A telescope's tube hangs in a ring-shaped frame of welded box section. Cross walls inside the box keep its section square where loads come in.

- Inside the box: 150 mm between the side walls, 214 mm between the top and bottom plates.
- Four ribs stand in pairs under two bearing posts, each under an 8 mm end wall of its post. The other four stand beside the seats of the end shafts.
- Each post brings 5.3 kN down, and up to 11.5 kN sideways at 330 mm above the middle of the box. Two ribs share it.
- A bundle of cables, up to 40 mm across with its plugs off, is drawn through the box after it is closed.
- The box's long corners are welded.
- Eight a year, all alike.

The side force twists the box with up to 11.5 kN × 0.33 m = 3.8 kN m at a post. Without a cross wall the thin box would lean into a diamond there. Shared by two ribs, the twist gives a shear of about 30 N per mm of edge, or 4 MPa in 8 mm plate, so there is room for a large hole.

The rib is laser cut from S235, 149.4 × 214 mm. The 0.3 mm left on each side lets it drop between the walls. Fillet welds to the top plate and to both side walls, laid before the bottom plate closes the box, bridge that gap and carry the shear; without those at the walls the box could still lean. It takes the full height, so that it bears under the post. At 8 mm it matches the post's wall above it, and the load runs straight down.

A 90 mm hole in the middle passes the cables with room to draw them, and leaves 30 mm of plate at each side. The corners are cut off by 12 mm to clear the long welds.

CAD program (FreeCAD, mm):

```python
"""Frame rib."""

import FreeCAD as App
import Part
from FreeCAD import Vector

FRAME_TOP, FRAME_BOTTOM, FRAME_T, FRAME_WALL = -215, -445, 8, 5
FRAME_W = 160

FRAME_CLEAR = FRAME_TOP - FRAME_BOTTOM - 2 * FRAME_T

half = FRAME_W / 2 - FRAME_WALL - 0.3
plate = Part.makeBox(2 * half, FRAME_CLEAR, FRAME_T, Vector(-half, -FRAME_CLEAR / 2, 0))
corners = [e for e in plate.Edges if e.BoundBox.ZLength > FRAME_T / 2]
plate = plate.makeChamfer(12, corners)

result = plate.cut(Part.makeCylinder(90 / 2, FRAME_T))
Part.show(result)
```
